Four corner posts hold the top board of a miniature period sideboard above its base, so 12,000 are needed a year. With the base's upper face as z = 0, the top's underside is at z = 48. Each board has a socket 3 mm across and 2.5 deep, on an axis 4 mm in from the board's two nearest edges, and the post should not overhang those edges. It carries up to 10 N downward. A front post is also the stop for an opened door, which meets it between z = 0.5 and 47.5 and can press on it with 22 N. The customer expects turned ornament here, seen at arm's length.

The distance between the shoulders is what counts, because it sets the height between the boards: 48 mm. I turn the post from cherry dowel with the grain along it, and support it with a tailstock, as it is over eight times as long as its thinnest ornament is thick.

The barrel and beads are 7.5 mm across, which keeps them 0.25 mm inside the boards' edges. Four beads stand below the barrel and five above, at a 3 mm pitch, between a flared foot and a plain collar. The grooves between beads have a 0.55 mm root radius that a small tool can cut, and leave 6.2 mm of wood. If the door's 22 N falls at mid-height, each end takes 11 N, and the groove just above the barrel, 18.5 mm from the top, sees 11 x 18.5 / 23.4 = 9 MPa, well within cherry's strength.

At each end a spigot, 2.9 mm across and 2.3 long, leaves 0.2 mm for glue at the socket's floor.

CAD program (OpenSCAD, mm):

```openscad
// Post.

$fn = 96;

CLEAR_H = 48;  // between the boards
FIT = 0.1;  // room for glue
POST_D = 7.5;
POST_END_D = 7.2;
FOOT_H = 4.5;
COLLAR_H = 3.5;
BEAD_PITCH = 3;
FLARE_D = 6.9;  // the foot narrows toward the first bead
FLARE_SHOULDER = 0.8;
LOWER_BEADS = 4;
UPPER_BEADS = 5;
QUIRK_D = 5;  // where neighbouring beads would meet
QUIRK_R = 0.55;  // root between two beads
SOCKET_D = 3;
SPIGOT_L = 2.3;
LOWER_QUIRKS = [for (i = [0:LOWER_BEADS]) FOOT_H + i * BEAD_PITCH];
UPPER_QUIRKS = [for (i = [UPPER_BEADS:-1:0]) CLEAR_H - COLLAR_H - i * BEAD_PITCH];

// Round bead from the quirk at height z, reaching out to radius x.
module bead(x, z) {
    rise = BEAD_PITCH / 2;
    depth = x - QUIRK_D / 2;
    radius = (rise^2 + depth^2) / (2 * depth);
    translate([x - radius, z + rise]) circle(radius);
}

// Tapered foot with a round shoulder that runs into the first quirk.
module foot() {
    end = POST_END_D / 2;
    flare = FLARE_D / 2;
    h = FOOT_H - FLARE_SHOULDER;
    slope = atan((end - flare) / h);
    depth = flare - QUIRK_D / 2;
    radius = (depth^2 + FLARE_SHOULDER^2)
        / (2 * (depth * cos(slope) - FLARE_SHOULDER * sin(slope)));

    polygon([[0, 0], [end, 0], [flare, h], [0, h]]);
    translate([flare, h]) rotate(slope) translate([-radius, 0]) circle(radius);
}

// Half the post between its shoulders: foot, beads, barrel, beads, collar.
module post_section() {
    r = POST_D / 2;
    end = POST_END_D / 2;
    quirk = QUIRK_D / 2;
    half = BEAD_PITCH / 2;
    barrel_bottom = LOWER_QUIRKS[LOWER_BEADS] + half;
    barrel_top = UPPER_QUIRKS[0] - half;
    collar_bottom = UPPER_QUIRKS[UPPER_BEADS] + half;

    intersection() {
        offset(r = -QUIRK_R) offset(delta = QUIRK_R) {
            translate([-quirk, 0]) square([2 * quirk, CLEAR_H]);
            foot();
            for (z = LOWER_QUIRKS) bead(r, z);
            translate([0, barrel_bottom]) square([r, barrel_top - barrel_bottom]);
            // the first of these rounds off the top of the barrel
            for (i = [0:UPPER_BEADS]) bead(r, UPPER_QUIRKS[i] - BEAD_PITCH);
            bead(end, UPPER_QUIRKS[UPPER_BEADS]);
            translate([0, collar_bottom]) square([end, CLEAR_H - collar_bottom]);
        }
        translate([0, -1]) square([POST_D, CLEAR_H + 2]);
    }
}

module spigots() {
    translate([0, 0, -SPIGOT_L])
        cylinder(d = SOCKET_D - FIT, h = CLEAR_H + 2 * SPIGOT_L);
}

module post() {
    union() {
        rotate_extrude() post_section();
        spigots();
    }
}

post();
```
